The back of a transfer switch carries two breakers, a motor bracket and the housing, and bolts to a cabinet panel.

- Datum: panel face, centre of bolt pattern; x right, y up, mm.
- Four M6 bolts at (±66, ±61); their width may be 3 mm out. Room: 170 wide, 150 high.
- Everything seats on one plane 9 mm from the panel. Screw heads up to 4.3 mm deep lie behind it, with an earth lead tied at (-64, -1).
- Breakers: 35.6 wide, centred at (±53.3, -1). They slide in from the sides until their inner faces reach x ±35.5. Each has a rear recess 35.4 high, whose 1.4 mm thick lips narrow its mouth to 30.4.
- Screws: M3 at (±11, 29) and (±11, -45); 2.9 mm at (±32.4, 46) and (±32.4, -47); M5 earth at (0, 29).
- Load: 1.5 kg, and 2 N m from the handle.
- 50,000 a year.

Everything seats 9 mm out, with screw heads behind. I stamp one sheet of 1.2 mm DC01 steel, 150 x 134 mm, and paint it. Its middle is raised, which leaves 7.8 mm behind for the 4.3 mm heads and the earth lead. A flat plate would rock on those heads.

The slots are 10.6 x 6.6 mm, so M6 bolts fit from 127.4 to 136.6 mm apart. They stay 2.5 mm clear of the bends. The handle's torque is small: 2 N m / (4 x 0.09 m) = 5.6 N per bolt.

Four claws, 9 mm wide, are lanced from the same sheet. Each reaches 2.4 mm over a breaker's lip with 0.2 mm of clearance, so the breakers slide in without screws. The claw tips stop 0.1 mm short of the recess ends and set the height. Pips 0.7 mm high limit the inward slide.

Two 4 mm holes, 9 mm apart, take the cable tie.

The model, in CadQuery:

```python
"""Base."""

from math import radians, tan
import cadquery as cq

BASE_W, BASE_H, BASE_T, BASE_R = 150, 134, 1.2, 3
DECK, DECK_H = 9, 108  # the raised middle
SLOT, SLOT_PITCH = (10.6, 6.6), (132, 122)  # M6 panel bolts
M3_CLEAR = 3.4
M5_CLEAR = 5.5
EARTH = (0, 29)
EARTH_TIE = (-64, -1)
TIE_HOLE = 4
TIE_PITCH = 9
CLAW_W, CLAW_ROOT, CLAW_END, CLAW_RISE, PIP_D, PIP_H, PIP_U = 9, 12, 17.6, 2.8, 4, 0.7, 30  # lanced claws and half-sheared pips hold the breakers
PIP_SKIN = 0.001  # a film in the model only, over the hollows of the two pips at +y; all four are stamped open at the back
CLAW_L = CLAW_END - CLAW_ROOT + CLAW_RISE * (2**0.5 - 1)
BAY_X, BAY_Y = 53.3, -1  # middle of a breaker
AXIS_Y = -8
POSTS = [(x, y) for x in (-32.4, 32.4) for y in (-47, 46)]  # screw posts
POLE = 17.8
BRACKET_FEET = [(x, y) for x in (-11, 11) for y in (-37, 37)]
BASE_HOLES = [(M3_CLEAR, POSTS + [(x, y + AXIS_Y) for x, y in BRACKET_FEET]), (M5_CLEAR, [EARTH]),
              (TIE_HOLE, [(EARTH_TIE[0], EARTH_TIE[1] + side * TIE_PITCH / 2) for side in (-1, 1)])]
PIPS = [(side * (BAY_X - POLE - 0.1 - PIP_D / 2), BAY_Y + u) for side in (-1, 1) for u in (-PIP_U, PIP_U)]

mitre = BASE_T / 2 * tan(radians(22.5))
claw = [(CLAW_ROOT - mitre, DECK), (CLAW_ROOT + CLAW_RISE - mitre, DECK + CLAW_RISE), (CLAW_END, DECK + CLAW_RISE), (CLAW_END, DECK + CLAW_RISE - BASE_T),
        (CLAW_ROOT + CLAW_RISE + mitre, DECK + CLAW_RISE - BASE_T), (CLAW_ROOT + mitre, DECK - BASE_T), (CLAW_ROOT - mitre, DECK - BASE_T)]

# bent sheet, with inside radius r and outside radius R
r, R = BASE_T, 2 * BASE_T
base = (
    cq.Workplane("YZ", origin=(-BASE_W / 2, 0, 0))
    .moveTo(0, DECK)
    .hLineTo(DECK_H / 2 - R)
    .tangentArcPoint((R, -R))
    .vLineTo(BASE_T + r)
    .tangentArcPoint((r, -r))
    .hLineTo(BASE_H / 2)
    .vLineTo(0)
    .hLineTo(DECK_H / 2 - BASE_T + R)
    .tangentArcPoint((-R, R))
    .vLineTo(DECK - BASE_T - r)
    .tangentArcPoint((-r, r))
    .hLineTo(0)
    .mirrorY()
    .extrude(BASE_W)
)
blank = cq.Workplane("XY").box(BASE_W, BASE_H, DECK, centered=(True, True, False)).edges("|Z").fillet(BASE_R)
base = base.intersect(blank)

holes = cq.Workplane("XY").rarray(*SLOT_PITCH, 2, 2).slot2D(*SLOT).extrude(DECK)
for d, places in BASE_HOLES:
    holes.add(cq.Workplane("XY").pushPoints(places).circle(d / 2).extrude(DECK))
base = base.cut(holes)

windows, claws = cq.Workplane("XY"), cq.Workplane("XY")
for x in (-BAY_X, BAY_X):
    for side in (-1, 1):
        plane = cq.Plane(origin=(x - side * CLAW_W / 2, BAY_Y, 0), xDir=(0, side, 0), normal=(side, 0, 0))
        windows.add(cq.Workplane(plane).moveTo(CLAW_ROOT, 0).rect(CLAW_L, DECK, centered=False).extrude(CLAW_W))
        claws.add(cq.Workplane(plane).polyline(claw).close().extrude(CLAW_W))
base = base.cut(windows).union(claws)

pips = cq.Workplane("XY", origin=(0, 0, DECK - BASE_T)).pushPoints(PIPS).circle(PIP_D / 2).extrude(BASE_T + PIP_H)
base = base.union(pips)
for x, y in PIPS:
    skin = PIP_SKIN if y > BAY_Y else 0
    hollow = cq.Workplane("XY", origin=(x, y, DECK - BASE_T + skin)).circle(PIP_D / 2).extrude(PIP_H - skin)
    base = base.cut(hollow)

result = base
```
